Bracket for the cable harness of a robot turret, used at two places on each arm, so 1,200 a year.
- Turret pad: flat, with two M6 threads 26 mm apart.
- Harness clamp: two plastic halves, together 86 long, 66 thick and 30 wide, with a 50 mm bore. Two M6 x 65 screws, 66 mm apart, pass through both halves and reach 6 mm beyond.
- The harness's centre passes 64 mm out from the pad and 9 mm to one side of the line through the pad's screws.
- The pad's screws must be fitted before the clamp, and the clamp may not rest on their heads.
- It must take a fitter's tug of 300 N on the harness without bending.
- Indoors, dusty, with occasional damp.

One bend is enough: a foot on the pad and a leg that carries the clamp. I cut it from S235 by laser, 6 mm thick and 46 wide, fold it, and have it zinc-plated. No tooling is needed.

The thickness comes from the clamp's screws. They reach 6 mm past the plastic, so a 6 mm leg can be tapped M6 and needs no loose nuts behind it. It is also strong enough: 300 N at 64 mm gives 19,200 / 276 = 70 MPa at the bend.

The clamp lies on the same side as the foot, over the pad's screws, which keeps the harness close to the line of support. With its centre 64 mm out, the clamp begins 21 mm from the pad. The foot and the screw heads take 12 of those, so 9 mm stay free. The foot is 40 mm long and the leg 110, both with rounded corners.

CAD program (CadQuery, mm):

```python
"""Harness shelf. The pad is the plane z = 0, and the line through its screws is x = -30; the origin is at the bend's outer corner."""

import cadquery as cq

CLEAR = {3: 3.4, 4: 4.5, 5: 5.5, 6: 6.6, 8: 9, 10: 11, 12: 13.5, 16: 18, 20: 24}

SHELF_SCREWS = [(-13, 0), (13, 0)]
CLAMP_SCREWS = [(-33, 0), (33, 0)]

SHELF_FOOT = 30
SHELF_CLAMP = 64

t, radius, width = 6, 8, 46
foot, leg = 40, 110
corner_radius = 5

root = t + radius
piece = (
    cq.Workplane("XZ")
    .moveTo(-foot, 0)
    .lineTo(-root, 0)
    .tangentArcPoint((0, root), relative=False)
    .lineTo(0, leg)
    .lineTo(-t, leg)
    .lineTo(-t, root)
    .tangentArcPoint((-root, t), relative=False)
    .lineTo(-foot, t)
    .close()
    .extrude(width / 2, both=True)
    .edges("|Z and <X")
    .fillet(corner_radius)
    .edges("|X and >Z")
    .fillet(corner_radius)
)

foot_holes = (
    cq.Workplane("XY")
    .pushPoints([(-SHELF_FOOT, y) for y, _ in SHELF_SCREWS])
    .circle(CLEAR[6] / 2)
    .extrude(t)
)
leg_holes = (
    cq.Workplane("YZ")
    .pushPoints([(0, SHELF_CLAMP + u) for u, _ in CLAMP_SCREWS])
    .circle(6 / 2)
    .extrude(-t)
)

result = piece.cut(foot_holes).cut(leg_holes)
```
